Copper coils are wound directly onto the steel teeth of a fan motor's stator. Two of these parts, one from each end, keep wire and steel apart and hold the turns in place.

Datum: the fan's axis and the end face of the stack.

- Stack: 15 mm thick, 12 teeth, each 10 mm wide. They run from a twelve-sided core, 38 mm from axis to flat, out to shoes that begin at 60.5 mm. The shoes are 29 mm wide, inside a 130 mm circle.
- Each coil: 140 turns of 0.63 mm wire, wound by a needle that passes between the shoes.
- Neighbouring coils must not touch.
- Within 62 mm radius, turning parts begin 7.5 mm beyond the end face.
- 24 V; the windings run warm all night, and a stalled motor must not light the part.
- The stack's thickness varies by a few tenths.
- Quantity: 100,000 a year.

Twelve separate bobbins would mean twelve parts to place, so one moulded ring carries all twelve half bobbins. Glass-filled, flame-retardant PBT stands the heat and fills thin walls.

Each tooth gets a saddle 1.2 mm thick, with liners down its sides into the slots. The liners are 7 mm deep. Two parts therefore cover 14 of the stack's 15 mm, and the 1 mm left over lets both seat on a thin stack.

Cheeks 6 mm high, 1.5 mm short of the turning parts, stand at core and shoes and keep the turns from sliding off. A winding 4 mm deep on the saddle reaches 5.2 mm, so it stays 0.8 mm below their tops. At the core, where the slot is narrowest, neighbouring coils of that depth keep 0.6 mm apart. The outer cheeks are 26 mm wide, narrower than the shoes, so they leave the needle's way free. Cheeks and liners have half a degree of draft.

The part in CadQuery (millimetres):

```python
"""Insulator. Twelve half bobbins on a ring: saddles over the teeth, cheeks for the coils, liners in the slots."""

import math

import cadquery as cq

DRAFT = 1
TEETH, TOOTH_W, YOKE, SHOE = 12, 10, 38, 60.5
LINER = 1.2
LINER_DEPTH = 7
CHEEK_H = 6
CHEEK_W = 26

SLOPE = math.tan(math.radians(DRAFT / 2))
HALF_PITCH = math.pi / TEETH


def yoke_outline(apothem):
    """Regular polygon with a flat square to each tooth."""
    radius = apothem / math.cos(HALF_PITCH)
    angles = [(2 * i + 1) * HALF_PITCH for i in range(TEETH)]
    return [(radius * math.cos(a), radius * math.sin(a)) for a in angles]


def liner_outline(inset):
    """Outline of the liner in the slot after the first tooth, drawn in by inset."""
    inner, outer = YOKE + inset, YOKE + LINER - inset
    tooth, coil = TOOTH_W / 2 + inset, TOOTH_W / 2 + LINER - inset
    shoe, cheek = SHOE - inset, SHOE - LINER + inset
    end = CHEEK_W / 2 - inset
    half = [
        (inner, inner * math.tan(HALF_PITCH)),
        (inner, tooth),
        (shoe, tooth),
        (shoe, end),
        (cheek, end),
        (cheek, coil),
        (outer, coil),
        (outer, outer * math.tan(HALF_PITCH)),
    ]
    # the other half is mirrored in the middle line of the slot
    c, s = math.cos(2 * HALF_PITCH), math.sin(2 * HALF_PITCH)
    return half + [(x * c + y * s, x * s - y * c) for x, y in reversed(half[1:-1])]


bore = (
    cq.Workplane("XY")
    .polyline(yoke_outline(YOKE - LINER / 2))
    .close()
    .workplane(offset=CHEEK_H)
    .polyline(yoke_outline(YOKE - LINER / 2 + CHEEK_H * SLOPE))
    .close()
    .loft(ruled=True)
)
ring = (
    cq.Workplane("XY")
    .polyline(yoke_outline(YOKE + LINER))
    .close()
    .extrude(CHEEK_H, taper=DRAFT / 2)
    .cut(bore)
)
cheeks = (
    cq.Workplane("XY")
    .polarArray(SHOE - LINER / 2, 0, 360, TEETH)
    .rect(LINER, CHEEK_W)
    .extrude(CHEEK_H, taper=DRAFT / 2)
)
saddles = (
    cq.Workplane("XY")
    .polarArray((YOKE + SHOE) / 2, 0, 360, TEETH)
    .rect(SHOE - YOKE - LINER, TOOTH_W + 2 * LINER)
    .extrude(LINER)
)
liner = (
    cq.Workplane("XY")
    .polyline(liner_outline(0))
    .close()
    .workplane(offset=-LINER_DEPTH)
    .polyline(liner_outline(LINER_DEPTH * SLOPE))
    .close()
    .loft(ruled=True)
)

insulator = ring.union(saddles).union(cheeks)
for i in range(TEETH):
    insulator = insulator.union(liner.rotate((0, 0, 0), (0, 0, 1), i * 360 / TEETH))

result = insulator
```
